One block shares out CO2 to six valves in a robotic fish. Three a year.

Datum: hull centre at the rear bulkhead; x forward, y left, z up, in mm.

- Supply: 2.9 bar, through an M5 fitting in front.
- Two fill valves below, tops at z 7, y ±8.2: inlets at x 46, outlets at x 39, 3.2 bore, O-rings 3.5 × 1. M2.5 screws at x 33.5 (4 left of each valve's middle) and x 52 (4 right).
- From each fill valve's outlet: an M6 port at y ±7, z 31, facing rearward; an exhaust valve's 4 × 5.5 stem at x 30, y ±8.2, z 15.5; a press-in relief, 8 × 7.5.
- Each inlet takes a 3.5 × 4 jet.
- Two rear-chamber valves in front, at x 56, y ±9.6, z 15.5: 2 × 6 jets, O-rings 2 × 1, M2 screws at (−2.5, 5) and (2.5, −5) from the port.
- An electronics tray hangs on it by one M3 screw.
- Hull bore: oval, 44 × 94.
- At least 150 g, as ballast.

The ballast decides the metal. The block holds about 20 cm³: 170 g in brass, but only 54 g in aluminium. Free-cutting brass also takes fine threads and clean O-ring seats, and nickel plating protects it. At three a year it is milled from bar, with no casting to pay for.

The galleries are straight drillings. A slot in the top, 19.2 × 5 mm and 9 deep, receives the supply and feeds both inlets, so no cross-drilling has to be plugged; a cover closes it. From each fill valve a riser goes up at x 39. Its M6 port, exhaust valve and relief all break into it from the sides.

The block is 32 mm wide below. At the top, z 36.5, the hull's bore is only 27.7 mm wide, so above z 23 the sides slope in to 24 mm.

O-ring seats are 0.8 mm deep for a 1 mm cord, a squeeze of 20 per cent. An ear in front takes the tray's screw.

The model, in CadQuery:

```python
"""Manifold."""

import math
import cadquery as cq

UPPER_PORT = (7, 31)
GAS_Z = -26  # the axis of regulator and cartridge
REGULATOR_HIGH = 22
DECK_PLAY = 0.3
DECK_Z = (GAS_Z + REGULATOR_HIGH / 2 + DECK_PLAY, -10.4)
FILL_VALVE = (51.4, 15.9, 17.4)
VALVE_Y = 8.2
VENT_Z = 15.5
VENT_STEM = (4, 5.5)
REAR_VALVE_Y = 9.6
REAR_PORT_Z = 15.5
REAR_SCREWS = [(-2.5, 5), (2.5, -5)]  # y, z from the valve's port
FILL_JET_D = 3.5
FILL_JET_LENGTH = 4
RELIEF_D = 8
RELIEF_DEEP = 5
RELIEF_BORE = 5
RELIEF_Z = 18
MANIFOLD_X, MANIFOLD_Z = (30, 56), (DECK_Z[1] + FILL_VALVE[2], 36.5)
MANIFOLD_HALF, MANIFOLD_TOP_HALF, MANIFOLD_KNEE_Z = 16, 12, 23
RISER_X, FEED_X, GALLERY_D = 39, 46, 3.2
PLENUM_WIDE, PLENUM_LONG, PLENUM_DEEP = 5, 19.2, 9
VALVE_SCREWS = [(33.5, 4), (52, -4)]  # x, and y from the valve's middle
COVER_SCREWS = [(52.3, 7), (52.3, -7), (39, 0)]
EAR_LENGTH, EAR_Y, EAR_HIGH = 8, (-4.2, 0.8), 10  # the manifold's ear, which carries the tray
EAR_HOLE = (MANIFOLD_X[1] + 4.4, MANIFOLD_Z[0] + EAR_HIGH / 2)  # x, z
RING_SEAT_DEEP = 0.8
BIG_SEAT_D, SMALL_SEAT_D, REAR_FEED_D = 5.7, 4.3, 2
LEAD_IN, LEAD_IN_HOLES = 0.3, ("valve screw", "cover screw", "outlet", "vent", "inlet", "left relief", "right relief")
FLAT_HOLES = ("fill jet", "left relief", "right relief")
OUTLET_THREAD, INLET_THREAD = (6, 1, 6), (5, 0.8, 5)  # ports M6 and M5: diameter, pitch, length
SIDES = (1, -1)  # left, right


def turned(profile):
    """A body of revolution about Z: points of radius and place along the axis."""
    return cq.Workplane("XZ").polyline(profile).close().revolve(360, (0, 0, 0), (0, 1, 0)).val()


def facing(x, y, z, way):
    """The place of a piece whose own Z points that way."""
    return cq.Plane(origin=(x, y, z), normal=way).location


def bore(x, y, z, way, d, depth, cone=True, angle=140):
    """A drilled hole from a point, with the point of its drill."""
    tip = depth + cone * d / 2 / math.tan(math.radians(angle / 2))
    return turned([(0, 0), (d / 2, 0), (d / 2, depth), (0, tip)]).moved(facing(x, y, z, way))


def chamfer_mouth(x, y, z, way, d, wide, deep):
    """The lead-in at the mouth of a hole."""
    return turned([(0, 0), (d / 2 + wide, 0), (0, deep * (d / 2 + wide) / wide)]).moved(facing(x, y, z, way))


FORWARD, BACKWARD, LEFT, RIGHT, UP, DOWN = (1, 0, 0), (-1, 0, 0), (0, 1, 0), (0, -1, 0), (0, 0, 1), (0, 0, -1)


def valve_screws():
    """x, y of the four screws that clamp bracket, fill valves and manifold."""
    return [(x, side * VALVE_Y + y) for side in SIDES for x, y in VALVE_SCREWS]


def rear_screws():
    """y, z of the rear valves' screws."""
    return [(side * REAR_VALVE_Y + y, REAR_PORT_Z + z) for side in SIDES for y, z in REAR_SCREWS]


def manifold_holes():
    """Each hole: the way it is drilled, its mouths, its size, its depth, and for a tapped one the pitch and the thread's depth."""
    (rear, front), (bottom, top), port_z = MANIFOLD_X, MANIFOLD_Z, UPPER_PORT[1]
    flanks = (("left", 1, RIGHT), ("right", -1, LEFT))
    return {
        "riser": (UP, [(RISER_X, side * VALVE_Y, bottom) for side in SIDES], GALLERY_D, port_z - bottom - 0.5, None),
        "fill jet": (UP, [(FEED_X, side * VALVE_Y, bottom) for side in SIDES], FILL_JET_D, RING_SEAT_DEEP + FILL_JET_LENGTH, None),
        "feed": (UP, [(FEED_X, side * VALVE_Y, bottom) for side in SIDES], GALLERY_D, top - PLENUM_DEEP - bottom + 0.5, None),
        "valve screw": (UP, [(x, y, bottom) for x, y in valve_screws()], 2.5, 8.2, (0.45, 7)),
        "cover screw": (DOWN, [(x, y, top) for x, y in COVER_SCREWS], 2.5, 6.5, (0.45, 5.3)),
        "outlet": (FORWARD, [(rear, side * UPPER_PORT[0], port_z) for side in SIDES], OUTLET_THREAD[0], RISER_X - rear + 1, (OUTLET_THREAD[1], 7.5)),
        "vent": (FORWARD, [(rear, side * VALVE_Y, VENT_Z) for side in SIDES], VENT_STEM[0], RISER_X - rear, None),
        "inlet": (BACKWARD, [(front, 0, port_z)], INLET_THREAD[0], front - FEED_X - 0.5, (INLET_THREAD[1], 6.4)),
        "rear feed": (BACKWARD, [(front, side * REAR_VALVE_Y, REAR_PORT_Z) for side in SIDES], REAR_FEED_D, front - FEED_X - 0.5, None),
        "rear screw": (BACKWARD, [(front, y, z) for y, z in rear_screws()], 2, 6, (0.4, 5)),
        **{f"{hand} relief port": (way, [(RISER_X, side * MANIFOLD_HALF, RELIEF_Z)], RELIEF_BORE, MANIFOLD_HALF - VALVE_Y - 0.5, None) for hand, side, way in flanks},
        **{f"{hand} relief": (way, [(RISER_X, side * MANIFOLD_HALF, RELIEF_Z)], RELIEF_D, RELIEF_DEEP, None) for hand, side, way in flanks},
        "ear": (RIGHT, [(EAR_HOLE[0], EAR_Y[1], EAR_HOLE[1])], 3, EAR_Y[1] - EAR_Y[0] + 2, (0.5, EAR_Y[1] - EAR_Y[0] + 1.1)),
    }


def manifold_seats():
    """The O-ring seats: the way they are cut, their mouths, their size."""
    holes = manifold_holes()
    return {"big": (UP, holes["riser"][1] + holes["feed"][1], BIG_SEAT_D), "small": (BACKWARD, holes["rear feed"][1], SMALL_SEAT_D)}


def make_manifold():
    """Gas comes into the plenum, goes down through a jet and a fill valve, and up a riser to its outlet; a vent valve and a relief tap each riser."""
    (rear, front), (bottom, top) = MANIFOLD_X, MANIFOLD_Z
    side = [(MANIFOLD_HALF, bottom), (MANIFOLD_HALF, MANIFOLD_KNEE_Z), (MANIFOLD_TOP_HALF, top)]
    ear = cq.Workplane("XY", origin=(front, EAR_Y[0], bottom)).box(EAR_LENGTH, EAR_Y[1] - EAR_Y[0], EAR_HIGH, centered=False)
    plenum = cq.Workplane("XY", origin=(FEED_X, 0, top)).slot2D(PLENUM_LONG, PLENUM_WIDE, 90).extrude(-PLENUM_DEEP)
    manifold = (
        cq.Workplane("YZ", origin=(rear, 0, 0))
        .polyline(side + [(-y, z) for y, z in side[::-1]])
        .close()
        .extrude(front - rear)
        .union(ear)
        .cut(plenum)
    )
    holes = manifold_holes()
    for name, (way, mouths, d, depth, thread) in holes.items():
        for mouth in mouths:
            manifold = manifold.cut(bore(*mouth, way, d - thread[0] if thread else d, depth, cone=name not in FLAT_HOLES))
            if thread:
                manifold = manifold.cut(bore(*mouth, way, d, thread[1], cone=False))
    for name in LEAD_IN_HOLES:
        way, mouths, d, *_ = holes[name]
        for mouth in mouths:
            manifold = manifold.cut(chamfer_mouth(*mouth, way, d, LEAD_IN, LEAD_IN))
    for way, mouths, d in manifold_seats().values():
        for mouth in mouths:
            manifold = manifold.cut(bore(*mouth, way, d, RING_SEAT_DEEP, cone=False))
    return manifold


result = make_manifold()
```
